We need the gear on the output shaft of a tiny gear motor that lifts a toy's lid. Distances run from the motor's front face.

- Shaft: 2.0 mm with a flat 0.7 mm from its centre, from 1.0 to 4.5.
- It drives an acetal gear: 40 teeth, module 0.3, 20 degrees, shift -0.1, centre 8.4 mm away, from 1.5 to 3.45. When the lid is held by hand, a clutch lets that gear move up to 0.5 mm toward the motor.
- Fixed walls beside the shaft at 1.2 and 5.3.
- 50 rpm in short strokes; 6 mN m with the motor stalled.
- Assembled by hand press, 100,000 a year.

The centre distance leaves 8.4 / 0.15 - 40 = 16 teeth, with a shift of +0.1 to balance the mate's. Against acetal I choose nylon, moulded with its teeth and flatted bore in one shot.

At stall a tooth carries 6 / 2.4 = 2.5 N over 1.95 mm, about 14 MPa with a form factor of 0.3, which PA6 stands in short strokes.

It is 2.8 mm long and lies from 1.5 to 4.3. That covers the mate's full width, and still 1.45 mm of it when the clutch has pushed it aside. The flat carries the torque. The bore is only 0.02 mm under the shaft, so the press is light; should it creep, the two walls catch it after 0.3 or 1.0 mm. A lead-in at the motor's end helps it on, and the gate is at the free end.

The model, in FreeCAD:

```python
"""Lid pinion. Driven by the flat of its shaft, and caught endwise between two walls.

z = 0 is its motor end, 1.5 from the motor's front face; z points away from the motor.
"""

import math
import FreeCAD as App
import Part
from FreeCAD import Vector

TIGHT = 0.02  # the bore is this much under its flatted shaft
OUTPUT_D = 2
OUTPUT_FLAT = 0.7
MODULE, BACKLASH = 0.3, 0.06
LID_PINION = (16, 0.1)


def polar(r, angle):
    return Vector(r * math.cos(math.radians(angle)), r * math.sin(math.radians(angle)), 0)


def lead_in(d, size):
    return Part.makeCone(d / 2 + size, d / 2, size)


def teeth(count, shift):
    """A 20 degree involute spur gear, with a tooth on +x."""
    pitch, pressure = MODULE * count / 2, math.radians(20)
    base, tip, root = pitch * math.cos(pressure), pitch + MODULE * (1 + shift), pitch - MODULE * (1.25 - shift)
    involute = lambda a: math.tan(a) - a
    thick = MODULE * (math.pi / 2 + 2 * shift * math.tan(pressure)) - BACKLASH / 2
    half = lambda r: math.degrees(thick / (2 * pitch) + involute(pressure) - involute(math.acos(base / max(r, base))))
    flank, edges = (root, pitch, tip), []
    for k in range(count):
        at = 360 * k / count
        rise, fall = [polar(r, at - half(r)) for r in flank], [polar(r, at + half(r)) for r in flank[::-1]]
        edges += [Part.Arc(*rise).toShape(), Part.LineSegment(rise[-1], fall[0]).toShape(), Part.Arc(*fall).toShape(),
                  Part.LineSegment(fall[-1], polar(root, at + 360 / count - half(root))).toShape()]
    return Part.Face(Part.Wire(edges))


def d_shaft(d, flat, length):
    return Part.makeCylinder(d / 2, length).common(Part.makeBox(d + flat, 2 * d, length, Vector(-d, -d, 0)))


pinion = teeth(*LID_PINION).extrude(Vector(0, 0, 2.8))
pinion = pinion.cut(d_shaft(OUTPUT_D - TIGHT, OUTPUT_FLAT - TIGHT / 2, 2.8))
pinion = pinion.cut(lead_in(2 * OUTPUT_FLAT - 0.1, 0.6))

result = pinion
Part.show(result)
```
